This collar holds a funnel on the front of a stuffer's barrel against about 1,080 N from the meat, and greasy hands must be able to undo it. The barrel's right-hand thread has a 4 mm pitch and three turns, starting 2.5 mm from the rim. Its ridge is 1 mm high, 2.4 mm wide at the foot and 1.2 mm at the top, on a root that is 54.4 mm across at the rim and widens by 1.5 degrees a side. A bead 60.5 mm across stands 18.5 mm from the rim. The funnel's flange is 54 mm across and 3 mm thick and lies on the rim; in front of it the funnel starts at 36 mm and narrows. The collar gets washed after each use. 50,000 are needed a year.

Acetal is stiff, and its threads turn easily on a polypropylene barrel. I mould the collar on an unscrewing core, so the thread runs on into the floor and leaves the core a way out. It has the barrel's pitch and taper, with 0.2 mm of radial clearance.

The 3.8 mm lip presses on the flange over a band about 8 mm wide. Its hole narrows from 36.8 to 34.8 mm toward the front and centres the funnel.

The length is 25 mm. With lip and flange taking 6.8 mm, the skirt ends 18.2 mm behind the rim, 0.3 mm short of the bead. The collar therefore tightens on the funnel and not on the bead.

For wet hands the 63 mm ring has six raised pads, 16.5 mm wide, which make it 65 mm across. They also keep the ring from turning in the mould while the core screws out.

The part in FreeCAD (millimetres):

```python
"""Collar. Its conical hole centres the funnel, and its lip presses the flange on the barrel's rim.

Z = 0 is the collar's front face, and Z runs back toward the barrel, whose rim is at Z = 6.8.
"""

from math import cos, radians, tan
import FreeCAD as App
import Part
from FreeCAD import Vector

DRAFT, CORE_DRAFT = 1, 0.6
CHAMFER, GAP = 0.5, 0.2
ROOT_D, THREAD_TAPER, PITCH, TURNS = 54.4, 1.5, 4, 3
RIDGE_H, RIDGE_BASE, RIDGE_TOP, THREAD_START = 1, 2.4, 1.2, 2.5
RING_D, RING_L, RING_EDGE = 63, 25, 4
PADS, PAD_W, PAD_H, PAD_TURN, PAD_BEVEL = 6, 16.5, 1, 15, 0.8
COLLAR_LIP = 3.8
COLLAR_CONE = 1
THROAT_D = 36
FLANGE_T = 3

ORIGIN, Z_AXIS = Vector(0, 0, 0), Vector(0, 0, 1)


def profile(points):
    """A closed wire in the XZ plane through (radius, height) points."""
    return Part.makePolygon([Vector(r, 0, z) for r, z in points + points[:1]])


def square(width, z):
    """A square wire centred on Z at a height."""
    w = width / 2
    return Part.makePolygon([Vector(x, y, z) for x, y in [(-w, -w), (w, -w), (w, w), (-w, w), (-w, -w)]])


def turned(points, edge):
    """A solid turned about Z from (radius, height) points, with its bottom edge rounded."""
    solid = Part.Face(profile(points)).revolve(ORIGIN, Z_AXIS, 360)
    bottom = [e for e in solid.Edges if len(e.Vertexes) == 1 and abs(e.Vertexes[0].Z - points[0][1]) < 1e-6]
    return solid.makeFillet(edge, bottom)


def root_r(distance):
    """The radius of the thread's root at a distance from the barrel's end."""
    return ROOT_D / 2 + distance * tan(radians(THREAD_TAPER))


def ridge(foot_r, rise, start, turns=TURNS):
    """A right-hand thread that stands on foot_r and rises outward (+) or inward (-)."""
    sunk_r, sunk_w = foot_r - rise / 3, RIDGE_BASE + (RIDGE_BASE - RIDGE_TOP) / 3
    lean = RIDGE_TOP / 2 * tan(radians(THREAD_TAPER))
    slant = turns * PITCH / cos(radians(THREAD_TAPER))
    helix = Part.Wire(Part.makeHelix(PITCH, slant, foot_r, THREAD_TAPER).Edges)
    section = profile([
        (sunk_r, -sunk_w / 2),
        (foot_r + rise - lean, -RIDGE_TOP / 2),
        (foot_r + rise + lean, RIDGE_TOP / 2),
        (sunk_r, sunk_w / 2),
    ])
    return helix.makePipeShell([section], True, True).translated(Vector(0, 0, start))


def grip_ring(floor, rim, pad_turn):
    """The collar's cup: grip pads outside, and inside the barrel's thread, which runs on into the floor so that its core can be screwed out."""
    lean, clear, r = RING_L * tan(radians(CORE_DRAFT)), RIDGE_H + GAP, RING_D / 2 + PAD_H
    start = THREAD_START - 2 * PITCH + RIDGE_BASE - (RIDGE_BASE - RIDGE_TOP) * clear / (2 * RIDGE_H) + 0.03     # the loaded flanks meet
    padded = turned([(0, 0), (r - lean, 0), (r, RING_L - 2 * PAD_BEVEL), (r - PAD_BEVEL, RING_L), (0, RING_L)], RING_EDGE)
    padded = padded.rotated(ORIGIN, Z_AXIS, pad_turn + 180 / PADS)     # the seam falls between two pads
    plain = turned([(0, 0), (RING_D / 2 - lean, 0), (RING_D / 2, RING_L), (0, RING_L)], RING_EDGE)
    plain = plain.rotated(ORIGIN, Z_AXIS, pad_turn)     # the seam falls under a pad
    cavity = turned([(0, floor), (root_r(floor - rim) + clear, floor), (root_r(RING_L - rim) + clear, RING_L), (0, RING_L)], RIDGE_H)

    foot_w = PAD_W - 2 * RING_L * tan(radians(DRAFT))
    pad = Part.makeLoft([square(foot_w, 0), square(PAD_W, RING_L)], True, True)
    pad = pad.translated(Vector(RING_D / 2, 0, 0))
    pads = Part.makeCompound(
        [pad.rotated(ORIGIN, Z_AXIS, pad_turn + i * 360 / PADS) for i in range(PADS)]
    ).common(padded)

    below = Part.makeBox(RING_D, RING_D, floor - CHAMFER, Vector(-RING_D / 2, -RING_D / 2, 0))
    thread = ridge(root_r(start) + clear, -RIDGE_H, rim + start, TURNS + 2).cut(below)
    return plain.fuse(pads).removeSplitter().cut(cavity).fuse(thread)


seat_r = THROAT_D / 2 + 2 * GAP
collar = grip_ring(COLLAR_LIP, COLLAR_LIP + FLANGE_T, -PAD_TURN).cut(
    Part.makeCone(seat_r - COLLAR_CONE, seat_r, COLLAR_LIP)
)

result = collar
Part.show(result)
```
